A plate carrier in a lab dispenser runs on two 5 mm rails (ground to 4.98) above a steel deck. This part holds the rails at one end and stops the carrier; the same part, turned round, serves the other end. 1,000 a year.

Datum: the inner face, mid-width, at rail height.
- Rails at 41.5 mm either side, entering up to 7 mm. The carrier's bushes set their true spacing, so the part must not force it.
- Deck 8.5 mm below, with an M3 nut 4.5 mm outboard on the centreline and a 3 mm dowel hole 7 mm outboard, 46 mm to one side.
- A 5 mm toothed bar passes over on the centreline at rail height; a lug passes 2.5 mm above rail height, 10 to 33.5 mm off centre.
- The carrier's bridge passes 4 mm above rail height.
- A bar strikes the inner face from 47 mm off centre outwards, 0 to 4.1 mm above rail height.
- Room outboard: 11.5 mm, to the deck's edge.
- Stop force 12.5 N; water and ethanol.

The part has to locate two rails without fighting the bushes. So one rail sits in a reamed 5 mm bore with an M3 set screw from below. The other lies in a slot 6 mm long and 5.05 high, which leaves it 0.5 mm either way across but holds its height. The dowel hole is beside the clamped rail, so that rail is the one placed on the deck.

I mill it from 6061-T6 and anodise it against the wet deck. Bore and slot are cut in one set-up, so both rails share a height.

The block is 100 mm long, which gives the striking bar 3 mm of face, and 11.5 mm wide. Its top is 3.5 mm above rail height, 0.5 under the bridge. That leaves only 1 mm of metal over the rails, enough for these small loads. The middle 68 mm is cut down to 3.2 mm below rail height, 0.7 clear of the toothed bar, and pocketed to a 2.5 mm floor for the screw.

CAD program (build123d, mm):

```python
"""End block."""

from build123d import *

HALF = 154.5
DECK_Z = 59
DOWEL_D = 3
RAIL_Z, RAIL_D, RAIL_Y, RAIL_SEAT, PLAY = 67.5, 5, (-41.5, 41.5), 7, 0.05
BLOCK_X, BLOCK_L, BLOCK_SCREW_X, BLOCK_FLOOR = 143, 100, 147.5, 2.5
RAIL_FLOAT = 0.5  # either way, in the slot at a rail's free end
BLOCK_DOWEL, BLOCK_DOWEL_IN = (150, 46), 4.7  # places the rails, and so the rack, on the deck
UP = (0, 0, 1)
DOWN = (0, 0, -1)
LEFT = (-1, 0, 0)
BELOW = (Align.CENTER, Align.CENTER, Align.MAX)
CUT = Mode.SUBTRACT


def at(point, axis=UP, x=None):
    return Location(Plane(origin=point, z_dir=axis, x_dir=x))


def rect(x, y, radius=0, mode=Mode.ADD):
    """A rectangle from x[0] to x[1] and from y[0] to y[1]."""
    with Locations((sum(x) / 2, sum(y) / 2)):
        size = abs(x[1] - x[0]), abs(y[1] - y[0])
        RectangleRounded(*size, radius, mode=mode) if radius else Rectangle(*size, mode=mode)


def holes(places, d, depth):
    with Locations(*places):
        Cylinder(d / 2, depth, align=BELOW, mode=CUT)


def reamed(places, d, depth):
    """Blind dowel holes, with the drill's run-out under them."""
    holes(places, d, depth)
    holes(places, d - 0.2, depth + 0.6)


foot, wide, (floating, fixed) = DECK_Z - RAIL_Z, HALF - BLOCK_X, RAIL_Y
with BuildPart() as block:
    with BuildSketch(Plane.XY.offset(foot)):
        rect((0, wide), (-BLOCK_L / 2, BLOCK_L / 2))
    extrude(amount=3.5 - foot)
    with BuildSketch(Plane.XY.offset(-3.2)):  # the rack passes over this
        rect((0, wide), (-34, 34))
    extrude(amount=7, mode=CUT)
    with BuildSketch(Plane.XY.offset(foot + BLOCK_FLOOR)):
        rect((-5, wide - 2.5), (-34, 34), 3.2)
    extrude(amount=7, mode=CUT)
    holes([(BLOCK_SCREW_X - BLOCK_X, 0, foot + BLOCK_FLOOR)], 3.4, BLOCK_FLOOR)
    reamed([at((0, fixed, 0), LEFT)], RAIL_D, RAIL_SEAT)
    with BuildSketch(Plane.YZ), Locations((floating, 0)):
        SlotOverall(RAIL_D + 2 * RAIL_FLOAT, RAIL_D + PLAY)
    extrude(amount=RAIL_SEAT, mode=CUT)
    holes([at((RAIL_SEAT / 2, fixed, foot), DOWN)], 3, -foot)  # the rail's set screw
    holes([(RAIL_SEAT / 2, fixed, 3.5)], 2, 3.5)
    reamed([at((BLOCK_DOWEL[0] - BLOCK_X, BLOCK_DOWEL[1], foot), DOWN)], DOWEL_D, BLOCK_DOWEL_IN)

result = block.part
```
